- Four of these hold a drone's plastic canopy at its sides; the canopy comes off for service. 200 a year.
- Datum: the aircraft's centre plane, with distances measured outward at the canopy screw's height.
- Hub wall: inner face at 112 mm, 1.2 mm thick, with a round-ended slot of 12.3 × 8.3 mm, long side level. The inner face is flat for at least 3 mm round the slot, and the post can be put in from inside.
- Canopy: inner face at 124.7 mm, leaning inward by 3° toward the top. It is 1.6 mm thick with a 4.5 mm hole, and takes an M3 × 8 screw over a 0.5 mm washer, square to the canopy.
- Load: the pull of the tightened screw, outward, and about 13 N from the canopy in a hard landing.
- Outdoors, −20 to 50 °C.

The screw pulls the post outward, so I put it through the wall from inside and give it a flange, 18 × 14 × 1.5 mm. The pull then presses the flange on the wall, and glue only keeps the post in place when the canopy is off.

The shank is 12 × 8 mm with round ends, which can't turn in its slot. Its outer end is cut at 3° to lie parallel to the canopy and stops 0.2 mm short of it, so the screw draws the canopy snug.

Repeated removal would wear a thread in nylon. A 4 mm hole, square to the slanted end and 8.5 mm deep, takes a 5 mm metal insert and leaves room for the screw's tip. At least 1.4 mm of nylon stays above and below it. Powder printing in PA12 makes flange, slant and tilted hole in one piece without a tool.

CAD program (FreeCAD, mm):

```python
"""Canopy post. Passes through a side web from inside, and carries an insert for a canopy screw."""

from math import radians, tan
import FreeCAD as App
import Part
from FreeCAD import Vector

ARM_Z = 550
WEB_X = 112
POST = (12, 8)
POST_FLANGE = 1.5
CANOPY_SCREW_Z = 538
INSERT_HOLE = 4
PIVOT_Z = -19
KNUCKLE_R = 6
BLOCK_BOTTOM = PIVOT_Z - KNUCKLE_R
CANOPY_X = 127
CANOPY_DRAFT = 3
CANOPY_WALL = 1.6
FLOOR_Z = ARM_Z + BLOCK_BOTTOM  # top of the floor plate, rim of the canopy


def canopy_screw_seat(depth=0):
    """On the canopy's right wall, depth under its outer face, with z pointing out."""
    x = CANOPY_X - (CANOPY_SCREW_Z - FLOOR_Z) * tan(radians(CANOPY_DRAFT))
    wall = App.Placement(Vector(x, 0, CANOPY_SCREW_Z), App.Rotation(Vector(0, 1, 0), 90 - CANOPY_DRAFT))
    return wall * App.Placement(Vector(0, 0, -depth), App.Rotation())


def smaller(size, by):
    return size[0] - 2 * by, size[1] - 2 * by


def slot(length, width, x):
    """Slot face across x, with its length along y."""
    r = width / 2
    s = length / 2 - r
    a, b = Vector(x, -s, -r), Vector(x, s, -r)
    c, d = Vector(x, s, r), Vector(x, -s, r)
    edges = [
        Part.LineSegment(a, b).toShape(),
        Part.Arc(b, Vector(x, s + r, 0), c).toShape(),
        Part.LineSegment(c, d).toShape(),
        Part.Arc(d, Vector(x, -s - r, 0), a).toShape(),
    ]
    return Part.Face(Part.Wire(edges))


seat = App.Placement(Vector(0, 0, -CANOPY_SCREW_Z), App.Rotation()) * canopy_screw_seat(CANOPY_WALL + 0.2)

post = slot(*POST, WEB_X).extrude(Vector(CANOPY_X - WEB_X, 0, 0))
outside = Part.makeBox(40, 40, 20, Vector(-20, -20, 0))
post = post.cut(outside.transformed(seat.toMatrix()))

flange = slot(*smaller(POST, -3), WEB_X).extrude(Vector(-POST_FLANGE, 0, 0))
post = post.fuse(flange).removeSplitter()

hole = Part.makeCylinder(INSERT_HOLE / 2, 8.5, Vector(0, 0, -8.5))
post = post.cut(hole.transformed(seat.toMatrix()))

result = post
Part.show(result)
```
